For traction on wet lawns and banks, a mower's driven wheel needs a tyre with an outside diameter of 212 mm. It goes on a plastic rim 196 mm across and 22.5 mm wide, which has eleven evenly spaced ribs, 2 mm high and 5 wide, widening to 5.45 at the disc, running across it, and a 206 mm disc closing one side. Each tyre pushes with up to 61 N at the ground and carries at most 113 N; 4,000 a year are needed.

Grip on wet grass comes from edges that dig in, so the tyre is a band with 44 cross lugs standing 3 mm proud. They taper from about 8 mm at the foot to 6 at the tip, and the widening gaps let mud fall out. Natural rubber is tough and bends enough to clean itself.

Forty-four is four times eleven, so a lug stands over every rib of the rim. The groove for the rib thins the band to about 3 mm there, and the lug makes that up where the driving force enters.

The bore is moulded at 195 mm, 1 mm under the rim, so the tyre sits stretched and can't lift off between the ribs before its bond has set. The band is moulded 206 mm over its base. Stretched on the rim it grows by nearly 1 mm, so it stands about 0.5 mm proud of the wheel's disc, and the lugs measure about 213 mm across, 1 mm over the size asked. To come out at 212 on the rim, the tyre must be moulded 1 mm smaller outside: 205 mm over the band and 211 over the lugs. That leaves about 2.5 mm of band over the grooves, still backed by the lugs. Bore and lugs run straight across the width, so a shut mould that parts at the side faces releases it.

The part in CadQuery (millimetres):

```python
"""Tyre. A lugged band, moulded a little small; it is stretched over the rim's keys and bonded. The side at z = 22.5, where the grooves are wider, goes against the disc."""

import math
import cadquery as cq

RIB_DRAFT = 0.6
WHEEL_R = 106
WHEEL_W = 26
DISC_T = 3.5
RIM_D = 196
TYRE_D = 206
LUGS = 44
LUG_W = 7
TYRE_KEYS, TYRE_KEY = LUGS // 4, (5, 2)  # ribs on the rim that drive the tyre: width, height


def slope(height, angle=RIB_DRAFT):
    return abs(height) * math.tan(math.radians(angle))


def rib(length, t, root, tip):
    """A drafted rib along x, t thick at its tip."""
    grow = 2 * slope(tip - root)
    return (
        cq.Workplane("XY", origin=(0, 0, root))
        .rect(length + grow, t + grow)
        .workplane(offset=tip - root)
        .rect(length, t)
        .loft(ruled=True)
        .val()
    )


def tyre_keys(root, tip, play=0.0):
    """The ribs on the rim, one under every fourth lug."""
    inner, outer = RIM_D / 2 - 1.5, RIM_D / 2 + TYRE_KEY[1] + play
    key = rib(outer - inner, TYRE_KEY[0] + 2 * play, root, tip)
    return (
        cq.Workplane("XY")
        .polarArray((inner + outer) / 2, -90, 360, TYRE_KEYS)
        .eachpoint(lambda loc: key.moved(loc))
    )


profile = (
    cq.Sketch()
    .circle(TYRE_D / 2)
    .parray(WHEEL_R - 2, -90, 360, LUGS)
    .trapezoid(LUG_W + 2, 4, 70, angle=-90)
    .reset()
    .circle(RIM_D / 2 - 0.5, mode="s")
    .clean()
)

result = (
    cq.Workplane("XY")
    .placeSketch(profile)
    .extrude(WHEEL_W - DISC_T)
    .cut(tyre_keys(WHEEL_W - DISC_T, 0, 0.05))
)
```
